- A bay in a capsule's welded aft housing holds a test socket low down. This part covers the bay's upper half and leaves the socket in reach.
- Datum: the bay's centreline, and the base plate's upper face; the deck's underside is 264 mm above it.
- One side: a short rib, whose face is parallel to the centreline and 44 mm from it.
- Other side: a rib 8 mm thick, set 15° from the centreline about the capsule's axis.
- Position: the outer face meets the deck 566 mm from the axis and leans outward by 14.5° toward the base.
- Socket: its flange reaches 87 mm above the base. A hand must get a plug onto it.
- It carries nothing but its own weight at 9 g.
- Four a year, half of them in mirrored bays.

The hood only has to close a gap, so it is a flat 4 mm plate of 6061-T6, cut to outline and welded in with the housing.

I stop it 140 mm above the base. That leaves 53 mm over the socket's flange for fingers, and covers the 124 mm up to the deck. Along the lean that makes the plate 128 mm long.

One edge is straight, against the short rib. The other follows the slanted rib: as the plate leans outward the gap grows, so the plate is 102 mm wide at the deck and 111 mm at its lower edge. Both widths are taken at the inner face, where the gap is smallest, so the square-cut edge goes in without bevelling.

There is a 12 mm hole 25 mm above the lower edge. The plate is flat and the same on both faces, so turned over it fits the mirrored bays.

The model, in build123d:

```python
"""Bay hood. Closes the upper half of a test connector's bay.

Drawn flat: the origin is on the bay's centreline, at the plate's upper edge under the deck and midway through its thickness; y runs up along the lean.
"""

import math
from build123d import *

def sin(a):
    return math.sin(math.radians(a))


def cos(a):
    return math.cos(math.radians(a))


def tan(a):
    return math.tan(math.radians(a))


JOINT_Z = 1140
FOOT_T = 12
AFT_Z = (JOINT_Z + FOOT_T, 1505)
BASE_T = 10
DECK_T = 15
TILE_T = 6
HEIGHT = 1800
HOUSING_Z = (AFT_Z[1] + BASE_T, HEIGHT - TILE_T - DECK_T)
RIB_T = 8
RIB_R = (535, 672, 590)
FACET_LEAN = 14.5
BAY_RIB_X, BAY_COVER_Z = 40, 1655
PLUG_X = 92


def rib_gap(r):
    """From the middle of a bay to a rib's side, so far out from the axis."""
    return r * tan(15) - RIB_T / 2 / cos(15)


HOOD_T = 4
HOOD_L = (HOUSING_Z[1] - BAY_COVER_Z) / cos(FACET_LEAN)
HOOD_R = RIB_R[2] - 24  # at its upper edge

near = BAY_RIB_X + RIB_T / 2
inner = HOOD_R - HOOD_T * cos(FACET_LEAN)
with BuildPart() as hood:
    with BuildSketch():
        Polygon((near, 0), (near, -HOOD_L), (rib_gap(inner + HOOD_L * sin(FACET_LEAN)), -HOOD_L), (rib_gap(inner), 0), align=None)
        with Locations((PLUG_X + 6, 25 - HOOD_L)):
            Circle(6, mode=Mode.SUBTRACT)
    extrude(amount=HOOD_T / 2, both=True)

result = hood.part
```
